The last gear of a robot's wrist drive turns its joint with up to 2,000 N m, slowly and in oil, and two are used per robot, so 2,000 a year. Heights count from the joint's end face, on which it sits: the joint has a 59.96 mm spigot 4 mm high, eight M10 threads on an 80 mm circle from 22.5°, and four 10.1 mm dowel holes on the same circle from 0°; the driving pinion, 13 teeth of module 4 with shift +0.4, stands 120 mm off the axis and reaches from -15 to +25 mm. A fixed bearing boss of 156 mm diameter rises to -9 mm, another gear sweeps past at +26 mm, a tube or cap of 50 mm is pressed into the middle, and flanks cannot be ground.

Module 4 at 120 mm leaves 47 teeth, with a shift of -0.4 to match the pinion. The tooth force is 2,000 / 0.094 = 21 kN, so the face is 38 mm wide, from -14 to +24 mm, in case-hardened 16MnCr5.

That width only fits if the wheel reaches over the bearing boss. A 160 mm recess, 14 mm deep, makes the room and leaves a 24 mm web for the screws.

A 60 mm seat centres the wheel on the spigot. Torque goes through four spring dowels, 2,000 / 0.04 / 4 = 12.5 kN each, which give where the holes stray. Eight M10 screws clamp it, their heads sunk 11 mm into the wheel to clear the passing gear.

The teeth are hobbed 0.13 mm thin, because they stay as hardening leaves them. The 50 mm bore above the seat takes the tube or cap.

CAD program (build123d, mm):

```python
"""Output wheel. The joint's end face, on which it sits, is at z = 16."""

import functools
import math
from collections import namedtuple
from build123d import *

Thread = namedtuple("Thread", "pitch drill clear head sink key")
metric = {
    3: Thread(0.5, 2.5, 3.4, 5.5, 6.5, 2.5),
    4: Thread(0.7, 3.3, 4.5, 7, 8, 3),
    5: Thread(0.8, 4.2, 5.5, 8.5, 10, 4),
    6: Thread(1, 5, 6.6, 10, 11, 5),
    8: Thread(1.25, 6.8, 9, 13, 15, 6),
    10: Thread(1.5, 8.5, 11, 16, 18, 8),
    12: Thread(1.75, 10.2, 13.5, 18, 20, 10),
    16: Thread(2, 14, 17.5, 24, 26, 14),
    20: Thread(2.5, 17.5, 22, 30, 33, 17),
}


def polar(radius, angle, centre=(0, 0)):
    return centre[0] + radius * math.cos(math.radians(angle)), centre[1] + radius * math.sin(math.radians(angle))


class Bolts(namedtuple("Bolts", "size length count circle depth start", defaults=(0, 0))):
    """A ring of screws: thread, screw length, number, pitch circle, depth of the tapped holes, first angle."""

    def points(self, centre=(0, 0)):
        return [polar(self.circle / 2, self.start + 360 * k / self.count, centre) for k in range(self.count)]


Gear = namedtuple("Gear", "module teeth shift width foot thin")
output_wheel = Gear(4, 47, -0.4, 38, 2, 0.13)


def tip_radius(gear):
    return gear.module * (gear.teeth / 2 + 1 + gear.shift)


output_bore, output_spigot, output_spigot_length = 50, 60, 4
output_recess, output_web = 160, 16  # the wheel reaches over the fixed bearing boss
output_bolts, output_sink = Bolts(10, 30, 8, 80, 22, 22.5), 11
output_dowel, output_dowels = 10.1, [polar(output_bolts.circle / 2, 90 * k) for k in range(4)]


def on(plane, points=((0, 0),), z=0):
    return Locations(*[plane.location * Pos(x, y, z) for x, y in points])


@functools.cache
def revolved(corners):
    with BuildPart() as part:
        with BuildSketch(Plane.XZ) as half:
            Polygon(*[c[:2] for c in corners], align=None)
            for r, z, *radius in corners:
                if radius:
                    fillet(half.vertices().sort_by_distance((r, z, 0))[0], radius[0])
        revolve(axis=Axis.Z)
    return part.part


class Turned(BasePartObject):
    """A body of revolution about Z through corners (r, z), or (r, z, fillet radius)."""

    def __init__(self, corners, mode=Mode.ADD):
        super().__init__(revolved(tuple(corners)), mode=mode)


class Bore(Turned):
    """A flat-bottomed hole below z = 0 with a lead-in; "over" also clears that much above it."""

    def __init__(self, d, depth, lead=0, over=0):
        mouth = [(d / 2 + lead, 0), (d / 2, -lead)] if lead else [(d / 2, over)]
        super().__init__([(0, over), *mouth, (d / 2, -depth), (0, -depth)], Mode.SUBTRACT)


class Teeth(BaseSketchObject):
    """An involute spur gear with a gap on +X."""

    def __init__(self, gear):
        m, z, angle = gear.module, gear.teeth, math.radians(20)
        base, tip, root = m * z / 2 * math.cos(angle), tip_radius(gear), m * (z / 2 - 1.25 + gear.shift)
        involute = lambda a: math.tan(a) - a
        thick = (math.pi / 2 + 2 * gear.shift * math.tan(angle) - gear.thin / m) / z + involute(angle)
        gap = lambda r: 180 / z - math.degrees(thick - involute(math.acos(base / r)))
        foot = max(base, root + 0.35 * m)
        flank = [(r, gap(r)) for r in (foot + (tip - foot) * f for f in (0, 0.12, 0.35, 0.65, 1))]
        land = max(flank[0][1] - math.degrees((0.33 if m < 4 else 0.42) * m / root), 0.05)
        edges = []
        for k in range(z):
            at = lambda r, a: Vector(*polar(r, 360 * k / z + a))
            rise, fall = [at(r, a) for r, a in flank], [at(r, 360 / z - a) for r, a in reversed(flank)]
            heel = root + 0.1 * m, land + (0.56 if base > root + m / 2 else 0.68) * (flank[0][1] - land)
            edges += [
                Edge.make_spline([at(foot, -flank[0][1]), at(heel[0], -heel[1]), at(root, 0), at(*heel), rise[0]]),
                Edge.make_spline(rise),
                Edge.make_three_point_arc(rise[-1], at(tip, 180 / z), fall[0]),
                Edge.make_spline(fall),
            ]
        super().__init__(Face(Wire(edges)))


def from_profile(outer, inner=None):
    """The corners of a turned piece, from its outside and its bore, both listed with z rising."""
    return outer + (inner or [(0, outer[0][1]), (0, outer[-1][1])])[::-1]


def toothed(gear, outer, inner=None):
    """A turned blank with its teeth cut."""
    with BuildPart() as gaps:
        with BuildSketch(Plane.XY.offset(gear.foot)):
            Circle(tip_radius(gear) + 1)
        extrude(amount=gear.width)
        with BuildSketch(Plane.XY.offset(gear.foot)):
            Teeth(gear)
        extrude(amount=gear.width, mode=Mode.SUBTRACT)
    with BuildPart() as part:
        Turned(from_profile([(r + 0.5 * (r == tip_radius(gear)), z) for r, z in outer], inner))
        add(gaps.part, mode=Mode.SUBTRACT)
    return part.part


def rim(gear):
    return [(tip_radius(gear), gear.foot), (tip_radius(gear), gear.foot + gear.width)]


def plain_bore(d, z0, z1, lead=0.5):
    return [(d / 2 + lead, z0), (d / 2, z0 + lead), (d / 2, z1 - lead), (d / 2 + lead, z1)]


output_top = output_wheel.foot + output_wheel.width


def output_wheel_profile():
    recess, seat, floor = output_recess / 2, output_spigot / 2, output_web + output_spigot_length + 1
    return rim(output_wheel), [(recess, output_wheel.foot), (recess, output_web - 2), (recess - 2, output_web), (seat + 0.5, output_web), (seat, output_web + 0.5), (seat, floor),
                               *plain_bore(output_bore, floor, output_top)]


with BuildPart() as part:
    add(toothed(output_wheel, *output_wheel_profile()))
    with on(Plane.XY, output_bolts.points(), output_top):
        Bore(metric[output_bolts.size].sink, output_sink)
        Bore(metric[output_bolts.size].clear, output_top - output_web)
    with on(Plane.XY, output_dowels, output_top):
        Bore(output_dowel, output_top - output_web)

result = part.part
```
